- A visible lid over the screws at a robot's elbows and on one side of its neck, and over the end of a pin on the neck's other side. One kind must serve all four places.
- It sits in a round recess, 37 mm across and 4 deep, and should end flush with the surface round it.
- Measured from the recess's floor, the screw heads stand up to 2.25 mm high. With the collars under them they reach 15.9 mm from the centre.
- No screws or marks may show.
- Dealers take it off to reach the screws and put it back many times.
- It carries no load, but must stay in place when the arm swings fast or the robot falls.
- Indoors, dry.
- 4,000 a year.

With nothing to show and many removals, a snap hook would wear or break. A rubber O-ring, 34.5 x 1.5, holds the lid by friction instead. It sits round a 34.6 mm skirt, and the recess leaves it 1.2 mm, so it is squeezed by a fifth. The step behind the ring is open toward the skirt's end, so the mould needs no slide.

The lid is moulded in PC-ABS. Its disc is 1.6 thick and its underside lies 2.4 above the floor, 0.15 over the highest screw head. The skirt's inside, 16 mm from the centre, passes round the heads.

The disc is 0.15 smaller than the recess all round and its edge is bevelled, but a blade can't prise it out: the gap narrows from 0.45 to 0.15, and the bevel faces up and gives nothing to lift. With a plain underside the ring would also shut air in. Over the pin the recess has no other outlet, and the last 2.3 mm of the lid's way would press the air to less than half its volume. It would then push the lid out with over 100 N, where a ring pressed all round holds roughly 50.

Two cuts on the lid's underside, where they don't show, see to both. The skirt is cut away except for three arcs of 40 degrees. Between two of them a groove, 1 wide and 0.5 deep, runs across the disc's underside from inside the skirt to the edge, and lets the air out over the ring. Both are open toward the skirt's end, so the mould still needs no slide.

Only the arcs press the ring, so it holds a third as much, roughly 17 N. That is still over 700 times the weight of lid and ring, 2.3 g, and keeps the lid in when the robot falls. A suction cup 30 mm across pulls with 35 N at half an atmosphere. That is too little for a whole skirt, but draws this lid out without a mark; the disc's face must be smooth for it. The ring's hold is an estimate, and is to be measured on the first lids.

The model, in FreeCAD:

```python
"""Joint cap."""

import math
import FreeCAD as App
import Part
from FreeCAD import Vector

JOINT_CAP_D, JOINT_CAP_H = 37, 4
CAP_RING, CAP_SKIRT_H = (34.5, 1.5), 2.4  # the O-ring that holds a joint cap, squeezed by a fifth
CAP_ARC, CAP_VENT = 40, (1, 0.5)  # degrees of each of the skirt's three arcs; width and depth of the groove that lets the air out over the ring


def make_joint_cap():
    """It hides the screws at an elbow or a cheek of the neck. Its face is smooth, as a suction cup draws it out."""
    r, skirt = JOINT_CAP_D / 2 - 0.15, JOINT_CAP_D / 2 - 0.8 * CAP_RING[1]
    corners = [(0, JOINT_CAP_H), (r - 0.3, JOINT_CAP_H), (r, JOINT_CAP_H - 1), (r, CAP_SKIRT_H), (skirt, CAP_SKIRT_H), (skirt, 0.3), (skirt - 0.3, 0), (skirt - 1.2, 0), (skirt - 1.3, CAP_SKIRT_H), (0, CAP_SKIRT_H)]
    profile = Part.Face(Part.makePolygon([Vector(x, 0, z) for x, z in corners + corners[:1]]))
    profile.rotate(Vector(0, 0, 0), Vector(0, 0, 1), 60)  # puts the seam in a gap of the skirt
    part = profile.revolve(Vector(0, 0, 0), Vector(0, 0, 1), 360)

    far, (width, depth) = r + 2, CAP_VENT
    side = far * math.tan(math.radians(60 - CAP_ARC / 2))
    triangle = Part.makePolygon([Vector(0, 0, 0), Vector(-far, side, 0), Vector(-far, -side, 0), Vector(0, 0, 0)])
    gap = Part.Face(triangle).extrude(Vector(0, 0, CAP_SKIRT_H))
    for k in range(3):  # the gaps between the arcs
        part = part.cut(gap.rotated(Vector(0, 0, 0), Vector(0, 0, 1), 120 * k))
    part = part.cut(Part.makeBox(far - 15, width, CAP_SKIRT_H + depth, Vector(-far, -width / 2, 0)))
    return part.removeSplitter()


result = make_joint_cap()
Part.show(result)
```
